The earthed outer screen of our 24 kV rubber surge arrester has one hole left in it, where the insulating rubber was injected. I need a part that closes it for good, so that the screen is conductive and touch-safe there too.

The hole is a 10 mm bore through a boss of conductive EPDM, 20 mm across with a flat top. Take that top face as datum. The insulating rubber stays in the bore, bonded to its wall, and ends 3 mm below the datum. The screen's inner face, where the electric field begins, lies 9 mm below it.

The part has to be at earth potential, through the boss. Nothing moves, and the only load is handling and flood water: 1 m of it for half an hour presses on the boss's area with about 3 N. We mould rubber ourselves and need 6,000 a year.

Closing an earthed screen takes a conductor, so the button is conductive EPDM, the same rubber as the boss. Conductive rubber cement holds it and connects it to earth; an insulating glue could leave it floating.

A stem 9.8 mm across and 2.9 mm long enters the bore, leaving 0.1 mm for cement all round and below. The joint with the insulating rubber then lies 6 mm out from the screen's inner face, in an earthed bore of 5 mm radius. A field entering such a bore falls to about exp(-2.4 × 6 / 5) = 6%, so a small void in the cement does little harm there.

The flange, 28 mm across and 3.5 mm thick, covers the boss's top, which gives the cement a flat ring between 10 and 20 mm across.

The button has no undercut, so it is compression moulded in a two-part mould that parts on the 0.5 mm band between the flange's 1.5 mm edge radii.

CAD program (FreeCAD, mm):

```python
"""Gate button. Closes the screen over the sprue, deep in the earthed boss where little field is left."""

import FreeCAD as App
import Part
from FreeCAD import Vector

BUTTON_D = 28
BUTTON_T = 3.5
GATE_D, NOZZLE_L, CEMENT_T = 10, 3, 0.1  # the insulation's nozzle enters the boss, and leaves the button's seat

stem_r, stem_z = GATE_D / 2 - CEMENT_T, CEMENT_T - NOZZLE_L

button = Part.makeCylinder(BUTTON_D / 2, BUTTON_T)
rims = [e for e in button.Edges if isinstance(e.Curve, Part.Circle)]
button = button.makeFillet(1.5, rims)
stem = Part.makeCylinder(stem_r, -stem_z, Vector(0, 0, stem_z))

result = button.fuse(stem).removeSplitter()
Part.show(result)
```
